This upright piece closes the right rear corner of a machine's control cabinet, from the plinth at 160 mm above the floor to the hood at 960 mm. Measured from the machine's upright main axis, the rear cover's inner face lies at y = 783 and its edge at x = 157, with M5 screws at x = 142 and heights 226, 498 and 770. The side cover's inner face lies at x = 248 and its edge at y = 689, with M5 screws at y = 672 and heights 225 and 575. Both covers come off often, and only from outside. The corner also carries a stop button and a push button (22 mm units, at least 600 mm up, to be seen from the side and from behind), three M20 fittings and one M16 socket, all with nuts behind. Indoors; 120 a year.

Two covers at right angles and a row of units that must face both ways suggest three flats in one piece. I fold it from 2 mm DC01 sheet: a rear flange, a 45° face 117 mm wide, and a side flange. The laser cuts the blank and its large holes, so the 120 a year need no press tool.

The rear bend starts about 6 mm beyond its cover's edge and the side bend about 9 mm, so both covers lie flat. Two millimetres is too thin for an M5 thread. The five cover screws therefore get 6.4 mm holes for clinch nuts, drilled in a jig so that they match the covers.

On the slanted face the stop button sits at 720 mm and the push button at 620, both in 22.5 mm holes. Below them come the 16.5 mm hole at 330 mm and three 20.5 mm holes at 230 and 275 mm, where cables leave low. The piece is welded to plinth and hood, then powder coated with them.

The laser leaves sharp edges, and hands reach past the free upright edges of both flanges whenever a cover is off. So before the blank is folded, all its cut edges, with those of the large holes, are brushed to a 0.3 mm chamfer on both sides. The holes for the clinch nuts are drilled later and get no chamfer, because the nuts need the sheet's full thickness to grip.

CAD program (CadQuery, mm):

```python
"""Right rear corner."""

import math
import cadquery as cq

CLINCH_HOLE = 6.4
EDGE_BREAK = 0.3  # brushed onto the blank's cut edges, which a hand meets when a cover is off

PLINTH_H = 160
SHEET, SHEET_BEND = 2, 2
CABINET_X = 248
CABINET_Y = 783
CHAMFER = 83
HOOD_REAR = 960
END_FLANGE = 128
SIDE_FLANGE = 132
END_SCREW_X = 142
END_SCREW_Z = (226, 498, 770)
SIDE_SCREWS = [(672, 225), (672, 575)]
STOP_Z, RELEASE_Z, GLANDS, BUTTON_HOLE, GLAND_HOLE = 720, 620, ((-20, 230), (20, 230), (0, 275)), 22.5, 20.5
GUARD_Z = 330
GUARD_HOLE = 16.5
OUTSIDE = SHEET_BEND + SHEET


def bends(corners):
    """Selects the upright edges at two (x, y) corners."""
    middle = (PLINTH_H + HOOD_REAR) / 2
    a, b = [cq.selectors.NearestToPointSelector((x, y, middle)) for x, y in corners]
    return a + b


# Folded sheet
inset = SHEET * math.tan(math.radians(22.5))
outer = [(CABINET_X, CABINET_Y - CHAMFER), (CABINET_X - CHAMFER, CABINET_Y)]
inner = [(CABINET_X - CHAMFER - inset, CABINET_Y - SHEET), (CABINET_X - SHEET, CABINET_Y - CHAMFER - inset)]
profile = [
    (CABINET_X, CABINET_Y - SIDE_FLANGE),
    *outer,
    (END_FLANGE, CABINET_Y),
    (END_FLANGE, CABINET_Y - SHEET),
    *inner,
    (CABINET_X - SHEET, CABINET_Y - SIDE_FLANGE),
]
panel = (
    cq.Workplane("XY", origin=(0, 0, PLINTH_H))
    .polyline(profile)
    .close()
    .extrude(HOOD_REAR - PLINTH_H)
)
panel = panel.edges(bends(outer)).fillet(OUTSIDE)
panel = panel.edges(bends(inner)).fillet(SHEET_BEND)

# Outer rim, on both sides of the sheet
panel = (
    panel.faces("|Z or <X or <Y")
    .edges()
    .filter(lambda e: abs(e.Length() - SHEET) > 1e-4)
    .chamfer(EDGE_BREAK)
)

# On the chamfer's outside, at its middle: x across, y up, z out
corner_face = cq.Plane(
    origin=(CABINET_X - CHAMFER / 2, CABINET_Y - CHAMFER / 2, 0),
    xDir=(-1, 1, 0),
    normal=(1, 1, 0),
)
openings = [
    ([(0, STOP_Z), (0, RELEASE_Z)], BUTTON_HOLE),
    (GLANDS, GLAND_HOLE),
    ([(0, GUARD_Z)], GUARD_HOLE),
]
for places, d in openings:
    tools = (
        cq.Workplane(corner_face)
        .pushPoints(places)
        .circle(d / 2)
        .extrude(2 * SHEET, both=True)
    )
    panel = panel.cut(tools)
panel = (
    panel.edges("%CIRCLE")
    .filter(lambda e: e.radius() > OUTSIDE + 1)
    .chamfer(EDGE_BREAK)
)

# Clinch nut holes in the end and side flanges
end_holes = (
    cq.Workplane("XZ", origin=(0, CABINET_Y, 0))
    .pushPoints([(END_SCREW_X, z) for z in END_SCREW_Z])
    .circle(CLINCH_HOLE / 2)
    .extrude(2 * SHEET, both=True)
)
side_holes = (
    cq.Workplane("YZ", origin=(CABINET_X, 0, 0))
    .pushPoints(SIDE_SCREWS)
    .circle(CLINCH_HOLE / 2)
    .extrude(2 * SHEET, both=True)
)

result = panel.cut(end_holes).cut(side_holes)
```
